This part closes a window at the back of a robot's base, 240 mm wide and 7 to 150 high from the middle of the part's lower edge, and is held by M5 screws at ±131, 20, 82 and 144 high, on a face at least 290 x 165, with a foam gasket between that is 2 mm thick when squeezed. Seen from outside it carries a power socket at (-98, 62), body 34 x 85, M4 screws 32 x 103 apart; a signal socket at (-38, 52), body 34 x 64, screws 32 x 83; a battery box 62 square at (78, 52), screws 50 x 76; and behind it a circuit board on four 4.2 mm press-in standoffs, 120 x 34 apart about (0, 123), a cable bracket with M5 screws at (29, 72) and (29, 88), and an M5 earth screw at (2, 22). People tug at the cables, and 600 are needed a year.

Everything hangs on this plate, and most of it is screwed on from one side only, so the plate itself has to hold the threads. At 5 mm thick, mild steel gives the M5 screws a full diameter of thread, and no nuts can fall into the base. Steel also conducts, so the earth screw bonds the whole panel.

The blank is laser-cut, 280 x 164 mm with 6 mm corners, and overlaps the window by 7 mm at its narrowest, below. The same cut makes the socket openings, 35 x 86 and 35 x 65, which leave 0.5 mm round each body, and the 63 mm square for the battery box.

The M4 and M5 holes are then tapped right through, and the four standoff holes reamed to 4.2. The six fixing holes are 5.5 mm wide. Last, the panel is painted black, with the threads and standoff holes plugged and a 12 mm circle round the earth screw's hole masked on the inside: paint there would insulate its ring terminal.

The part in CadQuery (millimetres):

```python
"""Connector panel, seen from outside. Its lower edge lies at y = 30, so heights here are 30 more than in the brief; z = 0 is the inner face."""

import cadquery as cq

CLEARANCE = {3: 3.4, 4: 4.5, 5: 5.5, 6: 6.6, 8: 9, 10: 11, 12: 13.5, 16: 18}


class Socket:
    """Heavy-duty bulkhead housing."""

    def __init__(self, screws, cutout):
        self.screws = screws
        self.cutout = cutout


def corners_of(x, y, about=(0, 0)):
    return [(about[0] + i * x / 2, about[1] + j * y / 2) for i, j in ((-1, -1), (1, -1), (1, 1), (-1, 1))]


PANEL, PANEL_T = (-140, 30, 140, 194), 5
PANEL_SCREWS = [(y, z) for y in (-131, 131) for z in (50, 112, 174)]
POWER_SOCKET = Socket((32, 103), (35, 86))
SIGNAL_SOCKET = Socket((32, 83), (35, 65))
SOCKETS = [(POWER_SOCKET, (-98, 92)), (SIGNAL_SOCKET, (-38, 82))]
BATTERY_AT = (78, 82)
BATTERY_BOX = (62, 46)
BATTERY_SCREWS = (50, 76)
BOARD_AT = (0, 153)
BOARD_SCREWS = (120, 34)
STANDOFF = (4.2, 14)
BRACKET_SCREWS = [(19, -8), (19, 8)]
CLIP_WALL = 2
CLIP_BORE = 16
BASE_BRACKET = (CLIP_BORE / 2 + CLIP_WALL, 110)


def pad(x, y, r, at=(0, 0)):
    """A plate of the panel's thickness with rounded corners."""
    return (
        cq.Workplane("XY")
        .box(x, y, PANEL_T, centered=(True, True, False))
        .edges("|Z").fillet(r)
        .translate((*at, 0))
    )


SOCKET_THREADS = [p for socket, at in SOCKETS for p in corners_of(*socket.screws, at)]
BATTERY_THREADS = corners_of(*BATTERY_SCREWS, BATTERY_AT)
STANDOFF_HOLES = corners_of(*BOARD_SCREWS, BOARD_AT)
BRACKET_THREADS = [(BASE_BRACKET[0] + x, BASE_BRACKET[1] + y) for x, y in BRACKET_SCREWS]
EARTH_AT = (2, 52)

x0, y0, x1, y1 = PANEL
part = pad(x1 - x0, y1 - y0, 6, ((x0 + x1) / 2, (y0 + y1) / 2))

for socket, at in SOCKETS:
    part = part.cut(pad(*socket.cutout, 3, at))
part = part.cut(pad(BATTERY_BOX[0] + 1, BATTERY_BOX[0] + 1, 6, BATTERY_AT))

result = (
    part.faces(">Z").workplane(origin=(0, 0, PANEL_T))
    .pushPoints(PANEL_SCREWS).hole(CLEARANCE[5])
    # socket and battery box screws, M4
    .pushPoints(SOCKET_THREADS + BATTERY_THREADS).hole(4)
    .pushPoints(STANDOFF_HOLES).hole(STANDOFF[0])
    # bracket and earth screws, M5
    .pushPoints([*BRACKET_THREADS, EARTH_AT]).hole(5)
)
```
